- Backs the spring that presses a temperature probe onto the floor of its well, and lets the probe be changed.
- Datum: outer face of the cap that it sits in.
- Cap: 7 mm bore, 10 deep, open at both ends. An M3 set screw enters from the side, its axis 3 below the datum.
- Probe: 3 mm, slides through the middle by about 0.3 mm.
- Spring: 4.8 mm outside, 3.6 inside, bears 10 below the datum and pushes outward with 8 N. Its inner end bears on a ferrule, 5 mm across, that is crimped on the probe.
- The probe's potted end, 9 mm across, begins 4.4 above the datum.
- With the screw backed off, everything must pull out together.
- Dry air, about 100 °C. Quantity: 400 a year.

The spring's length sets the probe's force, so the holder needs a stop as well as a lock. It is turned from 304 bar in one set-up.

The head, 8 mm across and 1.5 high, stops on the cap, which puts the far end exactly 10 mm in, where the spring bears. It also leaves 2.9 mm below the probe's potted end, so a slightly short probe still reaches its floor. The head keeps the bar's own diameter.

The body is 6.9 mm, 0.1 under the cap's bore, with a 0.3 mm chamfer at the inner end. A neck of 6 mm diameter and 3.4 width takes the tip of the 3 mm screw, which locks the holder against the spring's push without marking the sliding diameter. The 3.2 mm bore lets the probe slide, leaves 1.4 mm of wall at the neck, and is smaller than the spring, which can't slip through.

The part in build123d (millimetres):

```python
"""Probe holder. It backs a probe's spring. With the set screw drawn back from its neck, the probe pulls straight out with holder, spring and ferrule."""

from build123d import *

CAP_H = 6
CAP_PILOT_L = 4
CAP_BORE = 7
CAP_BREAK = 0.3
HOLDER_D, HOLDER_L, HOLDER_BORE = CAP_BORE - 0.1, CAP_H + CAP_PILOT_L, 3.2
HOLDER_HEAD_D, HOLDER_HEAD_H, HOLDER_NECK_D, HOLDER_NECK_W = 8, 1.5, 6, 3.4

with BuildPart() as holder:
    with BuildSketch(Plane.XZ) as section:
        Rectangle(HOLDER_D / 2, HOLDER_L, align=(Align.MIN, Align.MAX))
        chamfer(section.vertices().group_by(Axis.X)[-1].sort_by(Axis.Y)[0], CAP_BREAK)
        Rectangle(HOLDER_HEAD_D / 2, HOLDER_HEAD_H, align=Align.MIN)
        with Locations((HOLDER_NECK_D / 2, -CAP_H / 2)):
            Rectangle(HOLDER_D, HOLDER_NECK_W, align=(Align.MIN, Align.CENTER), mode=Mode.SUBTRACT)
    revolve(axis=Axis.Z)
    Hole(HOLDER_BORE / 2)

result = holder.part
```
